Design the shaft on which a drone's camera head tilts. Four leads run through it and must pass with their plugs on, one at a time.

Measured from the inner face of the inboard bearing:
- Two bearings, 7 mm bore and 5 mm wide, fill 13.4 mm with the spacer between them. Their inner rings slide on.
- Beyond the second bearing come a 0.5 mm wave washer (12 N), a 0.2 mm shim and a 7 × 0.8 mm circlip.
- On the other side, 0.8 mm away, starts the head's aluminium hub: 7.5 mm bore, 5 mm long, pressed on.
- Plugs: 4.8 × 1.6 mm at most.
- The head weighs 60 g and sees 3.5 g in flight, more in a crash.
- 500 a year, for dry air.

A plug's diagonal is √(4.8² + 1.6²) = 5.06 mm, so the bore is 5.4 mm. The bearings allow 7 mm outside, which leaves a wall of 0.8 mm, and 0.65 mm under the circlip groove. In aluminium so thin a tube could dent under the bearing rings in a crash. Stainless 420 can be hardened, here to 48 HRC, and resists rust in dry air.

The shaft is 21.5 mm long. A 9 mm collar, 0.8 mm thick, separates the bearings from the hub, so the inner ring and the hub each have a shoulder. The journal is ground to 6.99 mm, so the rings slide and the wave washer can preload them. The hub seat is ground to 7.53 mm for a 0.03 mm press fit.

It is turned from 9.5 mm bar, hardened, then ground on both diameters. The ends of the bore are eased by 0.2 mm where the leads run out.

The part in CadQuery (millimetres):

```python
"""Pitch shaft. z runs from the circlip's end toward the hub; the inner face of the inboard bearing lies at z = 15.7."""

import cadquery as cq

PRESS = 0.03
LEAD = 0.3
ARM_X = -26
BEARING_BORE = 7
POCKET_H = 4.8
LIP_Z = 18.2
JOURNAL = BEARING_BORE - 0.01
WAVE_H = 0.5
SHIM_T = 0.2
CIRCLIP_T, CIRCLIP_GROOVE, CIRCLIP_MARGIN = 0.8, (6.7, 0.9), 0.8  # DIN 471, 7 x 0.8
CUP_X = -14.6
CUP_L = 9.6
CUP_DEPTH = 7.6
CUP_HUB_L = 3
SHAFT_SEAT, COLLAR_D, SPINDLE_BORE, BORE_EASE = 7.5, 9, 5.4, 0.2
CIRCLIP_X = ARM_X + POCKET_H - WAVE_H - SHIM_T - CIRCLIP_T
SPINDLE_X = CIRCLIP_X - CIRCLIP_MARGIN
SPINDLE_COLLAR, SPINDLE_SEAT = ARM_X + LIP_Z - SPINDLE_X, CUP_X + CUP_DEPTH - SPINDLE_X
SPINDLE_L = CUP_X + CUP_L + CUP_HUB_L - SPINDLE_X
SPINDLE_OUTER = [(JOURNAL / 2 - LEAD, 0), (JOURNAL / 2, LEAD), (JOURNAL / 2, SPINDLE_COLLAR), (COLLAR_D / 2, SPINDLE_COLLAR), (COLLAR_D / 2, SPINDLE_SEAT)]
SPINDLE_INNER = [((SHAFT_SEAT + PRESS) / 2 - LEAD, SPINDLE_L), ((SHAFT_SEAT + PRESS) / 2, SPINDLE_L - 0.6), ((SHAFT_SEAT + PRESS) / 2, SPINDLE_SEAT)]


def half_section(points):
    """The section of a turned piece, from radii and heights."""
    return cq.Workplane("XZ").polyline(points).close()


r = SPINDLE_BORE / 2
shaft = half_section(
    [(r, BORE_EASE), (r + BORE_EASE, 0)] + SPINDLE_OUTER + SPINDLE_INNER[::-1] + [(r + BORE_EASE, SPINDLE_L), (r, SPINDLE_L - BORE_EASE)]
).revolve(360, (0, 0), (0, 1))
groove = (
    cq.Workplane("XY")
    .workplane(offset=CIRCLIP_MARGIN)
    .circle(JOURNAL)
    .circle(CIRCLIP_GROOVE[0] / 2)
    .extrude(CIRCLIP_GROOVE[1])
)

result = shaft.cut(groove)
```
